- Joins four pipetting cards to the carriage that moves them across an analyzer.
- Datum: x from the head's middle, y rearward from the nozzle row, z up from the cards' feet.
- Cards: backs at y 71, 130 mm tall, 18 mm apart, together x −34.5 to 30.5. Each has M3 threads at z 5 and 125 and 2 mm dowel holes at z 14 and 116, all at x −29, −11, 7 or 25.
- Guide block: face at y 77, four M3 threads 3.5 deep, 20 × 20 about x 0, z 56.
- Belt clamp: on the same plane, M3 at x ±5, z 90.
- A cable cap lies on top at z 130: M3 at x −6 and 31, y 74.
- The beam behind covers z 29 to 111.
- Each nozzle is pushed up with 25 N. A card must be changeable without resetting it.
- 100 a year.

Cards and guide block leave exactly 6 mm between them, so this is a flat 6061 plate, 70 × 130 × 6 mm, milled from one side. The dowel holes and the two threads in the top edge follow in jigs.

The cards cover the screws of the block and the belt clamp, so those heads must sink below the front face. The block's button heads sit in counterbores 3 mm deep, which leaves 3 mm under them; an M3×6 then enters the block by 3 of its 3.5 mm. The clamp's counterbores are 3.3 mm deep for 3 mm heads.

The cards' own screws come from behind, at z 5 and 125, where the beam does not cover them. Four nozzles push up with 100 N at 71 mm, or 7.1 N m. Over the 120 mm between the screw rows that is 59 N, about 15 N a screw.

Two pressed dowels per card fix its place, so a new card needs no alignment.

CAD program (build123d, mm):

```python
"""Head plate."""

import math
from dataclasses import dataclass, replace
from build123d import *

UP, DOWN, RIGHT, LEFT, REAR, FRONT = (0, 0, 1), (0, 0, -1), (1, 0, 0), (-1, 0, 0), (0, 1, 0), (0, -1, 0)
SIDES = (1, -1)
SKIRT = 20
SHEET = 2
PLATE = 12
BASE_LOW = SKIRT + SHEET
BASE_TOP = BASE_LOW + PLATE
LEG_L = 85
DECK_LOW = BASE_TOP + LEG_L
DECK = DECK_LOW + PLATE
FRAME_H = 84


@dataclass(frozen=True)
class Guide:
    width: float
    rail_h: float
    pitch: float
    screw: float
    seat: float
    block: tuple
    holes: tuple
    thread: float


MGN12 = Guide(12, 8, 25, 3, 3.5, (45, 27, 13), (20, 20), 3.5)
BEAM_Y = 90
BRIDGE_Z = DECK + FRAME_H + MGN12.block[2]
X_RAIL_Z = 28
X_BELT_Z = 62
CLAMP_HOLES = 10
CHANNELS, GRID = 4, 9  # ANSI/SLAS microplate grid
CARD_XS = [2 * GRID * (k - (CHANNELS - 1) / 2) for k in range(CHANNELS)]
CARD_Z = 200
CARD_H = 130
CARD_X = (-7.5, 3.5)
CARD_Y = (27, 71)
HEAD_PLATE_T, HEAD_HALF, CARD_MIDDLE, CARD_DOWELS = 6, 35, sum(CARD_X) / 2, (14, 116)
PITCH = {2: 0.4, 2.5: 0.45, 3: 0.5, 4: 0.7, 5: 0.8, 6: 1, 8: 1.25}
CLEARANCE = {2: 2.4, 2.5: 2.9, 3: 3.4, 4: 4.5, 5: 5.5, 6: 6.6}
COUNTERBORE = {2: 4.4, 3: 6.2, 4: 8, 5: 10}
CAP = "ISO4762"
BUTTON = "ISO7380"
PRESS = 0.02  # a pressed dowel's hole is reamed so much under size
DRILL_POINT = math.tan(math.radians(20))
HERE, FLIPPED = Location(), Rot(180, 0, 0)
HOLE_TABLE = []


def seat(spot, way, x_dir=None):
    return Plane(origin=spot, x_dir=x_dir, z_dir=way).location


def facing(way, spots):
    return [seat(spot, way) for spot in spots]


def at_z(z, spots):
    return [(x, y, z) for x, y in spots]


def square(a, b=None, about=(0, 0)):
    return [(about[0] + i * a / 2, about[1] + j * (b or a) / 2) for i in SIDES for j in SIDES]


def pair(a, b=0, about=(0, 0)):
    return [(about[0] + s * a / 2, about[1] + s * b / 2) for s in SIDES]


def across(y):
    """The sketch plane of x and z at y; it extrudes toward the front."""
    return Plane.XZ.offset(-y)


class Window(BaseSketchObject):
    """A rectangle given by its edges."""

    def __init__(self, x0, x1, y0, y1, radius=0, mode=Mode.ADD):
        face = Pos((x0 + x1) / 2, (y0 + y1) / 2) * Face.make_rect(abs(x1 - x0), abs(y1 - y0))
        super().__init__(face.fillet_2d(radius, face.vertices()) if radius else face, mode=mode)


def shop_holes(kind, places, d, depth, core=None, run_out=0, pitch=None):
    """Holes down from each place, entered in the hole table; a blind one runs on at its core size to the drill's point."""
    outline = [(0, 0), (d / 2, 0), (d / 2, -depth)]
    if core:
        outline += [(core / 2, -depth), (core / 2, -depth - run_out)] * bool(run_out) + [(0, -depth - run_out - core / 2 * DRILL_POINT)]
    else:
        outline += [(0, -depth)]
    with Locations(*places):
        add(Solid.revolve(Face(Wire.make_polygon([(r, 0, z) for r, z in outline])), 360, Axis.Z), mode=Mode.SUBTRACT)
    HOLE_TABLE.extend(dict(kind=kind, d=d, depth=depth, core=core, run_out=run_out, pitch=pitch, place=place) for place in places)


def drilled(places, d, depth, blind=False):
    shop_holes("drill", places, d, depth, d if blind else None)


def counterbored(places, d, depth):
    shop_holes("counterbore", places, d, depth)


def reamed(places, d, depth, blind=False):
    shop_holes("ream", places, d, depth, round(d - 0.2, 1) if blind else None, 0.6 * blind)


def threaded(places, d, depth, blind=False, pitch=None):
    pitch = pitch or PITCH[d]
    shop_holes("tap", places, d, depth, d - pitch if blind else None, 2 * pitch * blind, pitch)


@dataclass(frozen=True)
class Fixing:
    """Like screws. The spots lie on the tapped face; the heads bear one grip above it, along way."""

    d: float
    length: float
    grip: float
    way: tuple
    spots: list
    head: str = CAP

    def seats(self, height, places=()):
        return [place * seat(Vector(spot) + Vector(self.way) * height, self.way) for place in places or [HERE] for spot in self.spots]

    def mirrored(self):
        return replace(self, way=(-self.way[0], *self.way[1:]), spots=[(-x, y, z) for x, y, z in self.spots])

    def threads(self, depth):
        """Its tapped holes, as a bought unit lists them."""
        return [thread(False, self.d, spot, Vector(spot) - Vector(self.way) * depth) for spot in self.spots]


def thread(male, d, start, end, pitch=None):
    return {"male": male, "d": d, "pitch": pitch or PITCH[d], "from": list(start), "to": list(end)}


def tap(fixing, *places, through=None):
    """The tapped holes of a fixing: through so much, or blind and a pitch and a half past the screws' tips."""
    depth = through or math.ceil(2 * (fixing.length - fixing.grip + 1.5 * PITCH[fixing.d])) / 2
    threaded(fixing.seats(0, places), fixing.d, depth, blind=not through)


def clear(fixing, *places, sink=0, thick=None, above=0):
    """The clearance holes of a fixing, in a layer that starts so far above the tapped face; sink is the counterbore's depth."""
    thick = thick or fixing.grip + sink - above
    drilled(fixing.seats(above + thick, places), CLEARANCE[fixing.d], thick)
    if sink:
        counterbored(fixing.seats(above + thick, places), COUNTERBORE[fixing.d], sink)


def block_screws(guide, screw, grip, head=CAP):
    return Fixing(guide.screw, screw, grip, UP, at_z(guide.block[2], square(*guide.holes)), head)


X_CARRIAGE = seat((0, BEAM_Y, BRIDGE_Z + X_RAIL_Z - CARD_Z), FRONT, RIGHT)
X_CLAMP = seat((0, BEAM_Y - MGN12.block[2], BRIDGE_Z + X_BELT_Z - CARD_Z), REAR, LEFT)
CARD_PINS = facing(REAR, [(CARD_MIDDLE, CARD_Y[1], z) for z in CARD_DOWELS])
HEAD_SCREWS = block_screws(MGN12, 6, 3, BUTTON)
CLAMP_SCREWS = Fixing(3, 10, 2.7, DOWN, at_z(0, pair(CLAMP_HOLES)))
CAP_SCREWS = Fixing(3, 8, SHEET, UP, [(x, CARD_Y[1] + HEAD_PLATE_T / 2, CARD_H) for x in (-6, 31)], BUTTON)
CARD_SCREWS = Fixing(3, 12, HEAD_PLATE_T, REAR, [(CARD_MIDDLE, CARD_Y[1], z) for z in (5, 125)])

with BuildPart() as plate:
    with BuildSketch(across(CARD_Y[1])):
        Window(-HEAD_HALF, HEAD_HALF, 0, CARD_H)
    extrude(amount=-HEAD_PLATE_T)
    clear(HEAD_SCREWS, X_CARRIAGE, sink=HEAD_PLATE_T - HEAD_SCREWS.grip)
    clear(CLAMP_SCREWS, X_CLAMP, sink=HEAD_PLATE_T - CLAMP_SCREWS.grip)
    clear(CARD_SCREWS, *[Pos(x, 0, 0) for x in CARD_XS])
    reamed([Pos(x, 0, 0) * pin * FLIPPED for x in CARD_XS for pin in CARD_PINS], 2 - PRESS, HEAD_PLATE_T)
    tap(CAP_SCREWS)

result = plate.part
```
